- A hand grip for lifting a robot's aluminium hood, reached through a hatch opening in its rear wall.
- The hood weighs about 39 kg and is lifted by two people at four grips. Allow 200 N here for an uneven lift.
- Datum: the middle of the opening's upper edge, on the inner face of the 2 mm wall.
- The opening extends 168 mm to either side. One grip goes in each half, for a gloved hand whose fingers hook up behind the wall.
- The hatch's M5 screws hold in clinch nuts, 8.7 mm across, on the wall's inner face. They sit 11 mm above the edge, at 59.7 and 179 mm to either side of the middle, and must stay clear.
- The bare sheet edge must not cut into the fingers.
- The hood is welded and painted as one piece, and gets wet.
- 40 a year.

Fingers lifting 200 N on a 2 mm sheet edge would hurt, so the grip puts a round surface behind that edge. A 100 mm length of 20 × 2 mm tube is as wide as a hand and needs only two saw cuts.

It lies level against the wall's inner face, its centre 4 mm above the opening's edge. Its lower side therefore hangs 6 mm below the edge, and the fingers bear on the tube first. It is welded to the wall along its length, so it also stiffens the sheet where the lift comes in. No brackets or screws reach into the hatch. Each tube runs from 68 to 168 mm from the middle, between two of the hatch's nuts: it clears the inner one by 4 mm and the outer one by over 6 mm. In the middle of its half it would lie on a nut.

6061 tube welds to the aluminium hood and takes the same paint. Spread over the 100 mm, 200 N is only 2 N per millimetre of weld. The fingers pull 10 mm inside the wall, though, which adds a bending moment of 20 N·mm per millimetre. In 2 mm of metal that is 30 MPa, and the hood's 5052 sheet, softened by welding, still yields only above 65 MPa.

The part in build123d (millimetres):

```python
"""Grab bar. Lines the hatch's upper edge. Two people lift the hood by these and by the handles in its front.

Drawn standing on end: the origin is the middle of one end, and Z runs along the tube, which lies level in the hood.
"""

from build123d import *

GRAB_BAR = (100, 20, 16)
PIPE_D = 41
PIPE_BORE = 38
Z = Vector(0, 0, 1)
CUT = Mode.SUBTRACT


def rod(d, at, along, length, mode=Mode.ADD):
    add(Solid.make_cylinder(d / 2, length, Plane(Vector(at), z_dir=along)), mode=mode)


def pipe(length, outside=PIPE_D, bore=PIPE_BORE):
    with BuildPart() as tube:
        rod(outside, (0, 0, 0), Z, length)
        rod(bore, (0, 0, 0), Z, length, CUT)
    return tube.part


result = pipe(*GRAB_BAR)
```
